A 40 kg farm drone stands on two skid tubes carried by four legs. Each front leg is made as two mirrored halves; this is the half on the negative z side.

Datum: the skid's axis, on the joint plane z = 0. x runs along the skid away from the aircraft's middle, y up the leg, which leans 26° inboard.

- Skid: 20 mm tube along x, ending at x = −52, held by an M4 cross bolt at x = −73.
- Frame bracket: two M6 bolts along z at x = 0, y = 242 and 278. Each runs in a metal sleeve 10 mm across and 36 mm long, centred on z = 0, with the bracket at one end and an 18 mm washer at the other.
- Hard landing: 295 N straight up at the foot.
- Mud, rain, fertiliser and pesticide.
- 4,000 a year.

The leg must be light, stiff and proof against chemicals, so it is a hollow beam in glass-filled nylon. Moulded as two open halves, it needs no core pulled round a bend; a vibration weld on z = 0 closes it.

The wall is 2.4 mm. At the knee the closed section is about 33 × 31 mm. With the landing load at the toe, 295 N × cos 26° × 142 mm gives 38 N m, and with the sideways part the stress stays below 30 MPa.

Round the skid the half is solid for 46 mm, so the cross bolt can't crush it. The foot runs on past the tube's end before it curves up, which lengthens the base on the ground. Bosses with 2.4 mm walls surround the two sleeves, and their pads end at 18 mm, level with the sleeve ends, so the metal takes the bolt preload. The side walls lean 3° for release.

A vibration weld melts away about 0.6 mm of each half. If the rim ended at z = 0, the skid's 20.2 mm bore would close to 19 mm, too tight for the tube, and the pads would end 34.8 mm apart on 36 mm sleeves, which would leave the leg loose under its washers. So each half is moulded with 0.6 mm to spare: the rim, both bosses and the lands beside the skid's seat stand that far past z = 0, over their full width. The weld is set to a depth of 1.2 mm, which brings both halves down to z = 0. A 20.2 mm reamer and a 10.1 mm drill then clear its flash from the bores, before the tube and the sleeves go in.

CAD program (FreeCAD, mm):

```python
"""Front leg half B."""

import math
import FreeCAD as App
import Part
from FreeCAD import Vector

CLEAR = {4: 4.5}
CORNER_R = 1.2
SKID_D = 20
SKID_GRIP = 44
SKID_PAD = 14.5
LEG_PAD = 18
LEG_WALL = 2.4
LEG_BOLT_PITCH = 36
WELD_MELT = 0.6  # the vibration weld takes so much off each half
LEG_BOLT_S = 260  # up the leg from the skid
LEG_SLEEVE, LEG_WASHER = (10, 1.5), (18, 6.4, 1.6)  # the tube that takes a bolt's preload; ISO 7093 M6
LEG_ROWS = [(-95, 0, 13, 13, 11), (30, 0, 16.5, 16.5, 13.7), (54, 63, 16, 15, 9), (0, 213, 21, 17, 8), (0, 294, 21, 17, 8)]  # out, up, half width, half thickness, edge radius


def rounded(points):
    """A wire through corners (x, y) or (x, y, radius)."""
    spots, corners = [Vector(p[0], p[1], 0) for p in points], []
    for k, (p, here) in enumerate(zip(points, spots)):
        if len(p) > 2 and p[2]:
            a = (spots[k - 1] - here).normalize()
            b = (spots[(k + 1) % len(spots)] - here).normalize()
            half = a.getAngle(b) / 2
            leg = p[2] / math.tan(half)
            middle = (a + b).normalize() * (p[2] / math.sin(half) - p[2])
            corners.append([here + a * leg, here + middle, here + b * leg])
        else:
            corners.append([here])
    edges = []
    for corner, following in zip(corners, corners[1:] + corners[:1]):
        if len(corner) == 3:
            edges.append(Part.Arc(*corner).toShape())
        edges.append(Part.LineSegment(corner[-1], following[0]).toShape())
    return Part.Wire(edges)


def about(size, middle=0):
    return middle - size / 2, middle + size / 2


def slope(angle):
    return math.tan(math.radians(angle))


def block(xs, ys, zs, draft):
    """A box that narrows from the first z to the second by the draft."""
    wires = []
    for z, inset in ((zs[0], 0), (zs[1], abs(zs[1] - zs[0]) * slope(draft))):
        x0, x1, y0, y1 = xs[0] + inset, xs[1] - inset, ys[0] + inset, ys[1] - inset
        wires.append(Part.makePolygon([Vector(x0, y0, z), Vector(x1, y0, z), Vector(x1, y1, z), Vector(x0, y1, z), Vector(x0, y0, z)]))
    return Part.makeLoft(wires, True, True)


def pins(places, d, z0, z1, draft):
    """Round bosses or holes along z: d across at z0, and narrowing toward z1 by the draft."""
    h, way = abs(z1 - z0), Vector(0, 0, math.copysign(1, z1 - z0))
    return [Part.makeCone(d / 2, d / 2 - h * slope(draft), h, Vector(x, y, z0), way) for x, y in places]


def turned(profile):
    """Corners (radius, z) or (radius, z, fillet), revolved about z."""
    wire = rounded(profile)
    wire.rotate(Vector(0, 0, 0), Vector(1, 0, 0), 90)
    return Part.Face(wire).revolve(Vector(0, 0, 0), Vector(0, 0, 1), 360)


def flowing(rows, blend, count, sizes):
    """Rows at even steps along the given ones, with each turn blended; the first so many sizes measure the way."""
    def gap(a, b):
        return math.dist(a[:sizes], b[:sizes])

    def mix(a, b, t):
        return [u + (v - u) * t for u, v in zip(a, b)]

    fine = [rows[0]]
    for a, b, c in zip(rows, rows[1:], rows[2:]):
        p, q = mix(b, a, min(0.49, blend / gap(a, b))), mix(b, c, min(0.49, blend / gap(b, c)))
        fine += [mix(mix(p, b, k / 40), mix(b, q, k / 40), k / 40) for k in range(41)]
    fine.append(rows[-1])
    run = [0]
    for a, b in zip(fine, fine[1:]):
        run.append(run[-1] + gap(a, b))
    out = []
    for s in [run[-1] * k / (count - 1) for k in range(count)]:
        i = max(j for j in range(len(run) - 1) if run[j] <= s)
        out.append(mix(fine[i], fine[i + 1], (s - run[i]) / (run[i + 1] - run[i])))
    return out


def leg_skin(wall=0):
    """Half of a leg above its middle plane, with 1 mm more below it."""
    rows = [(x, y, a - wall, b - wall, r - wall) for x, y, a, b, r in LEG_ROWS]
    rows[0], rows[-1] = (rows[0][0] + wall, *rows[0][1:]), (rows[-1][0], rows[-1][1] - wall, *rows[-1][2:])
    rows, sections = flowing(rows, 45, 26, 2), []
    for k, (x, y, a, b, r) in enumerate(rows):
        before, after = rows[max(k - 1, 0)], rows[min(k + 1, len(rows) - 1)]
        way = Vector(after[0] - before[0], after[1] - before[1], 0).normalize()
        lean = Vector(0, 0, slope(2) * ((k == len(rows) - 1) - (k == 0)))
        top = a - b * slope(3)
        section = rounded([(-a, -1), (a, -1), (top, b, r), (-top, b, r)])
        x_dir, z_dir = Vector(-way.y, way.x, 0), (way + lean).normalize()
        section.Placement = App.Placement(Vector(x, y, 0), App.Rotation(x_dir, z_dir.cross(x_dir), z_dir, "ZXY"))
        sections.append(section)
    return Part.makeLoft(sections, True, False, False, 8)


def skid_seat():
    toe, r = LEG_ROWS[0][0], SKID_D / 2 + 0.1
    profile = Part.makePolygon([
        Vector(toe - 20, 0, 0),
        Vector(toe - 20, 0, -r),
        Vector(toe + SKID_GRIP, 0, -r),
        Vector(toe + SKID_GRIP + 0.4, 0, 0),
        Vector(toe - 20, 0, 0),
    ])
    return Part.Face(profile).revolve(Vector(0, 0, 0), Vector(1, 0, 0), 360)


leg_bolts = [(0, LEG_BOLT_S + s) for s in about(LEG_BOLT_PITCH)]
skid_bolt = [(LEG_ROWS[0][0] + SKID_GRIP / 2, 0)]


def leg_half():
    toe, end, roof, r = LEG_ROWS[0][0], LEG_ROWS[-1][1], LEG_ROWS[-1][3] - LEG_WALL + 0.1, LEG_SLEEVE[0] / 2 + LEG_WALL
    boss = turned([(0, -2), (r, -2), (r + 0.3, roof, CORNER_R), (r + 2, roof), (r + 2, LEG_PAD), (0, LEG_PAD)])

    room = leg_skin(LEG_WALL)
    room = room.cut(block((toe - 5, toe + SKID_GRIP + 2), about(40), (-2, 20), draft=-1)).removeSplitter()
    # the rims of the room's two end faces, above the joint
    rims = [e for e in room.Edges if e.CenterOfMass.z > 0
            and (all(v.X < toe + SKID_GRIP + 2.5 for v in e.Vertexes) or all(v.Y > end - LEG_WALL - 1 for v in e.Vertexes))]
    room = room.makeFillet(CORNER_R, rims)
    for x, y in leg_bolts:
        room = room.cut(boss.translated(Vector(x, y, 0)))

    half = leg_skin().cut(room)
    half = half.multiFuse(pins(leg_bolts, LEG_WASHER[0] + 2, LEG_PAD - 2, LEG_PAD, 10)
                          + pins(skid_bolt, 10, SKID_D / 2 + 1, SKID_PAD, 10)).removeSplitter()
    # as moulded; the weld melts it down to z = 0
    half = half.cut(Part.makeBox(400, 500, 10, Vector(-200, -100, -WELD_MELT - 10)))
    half = half.cut(skid_seat())
    for hole in pins(leg_bolts, LEG_SLEEVE[0] + 0.1, LEG_PAD, -1, -0.6) + pins(skid_bolt, CLEAR[4], SKID_PAD, 0, -1):
        half = half.cut(hole)
    return half.removeSplitter()


piece = leg_half()

result = piece.mirror(Vector(0, 0, 0), Vector(0, 0, 1))
Part.show(result)
```
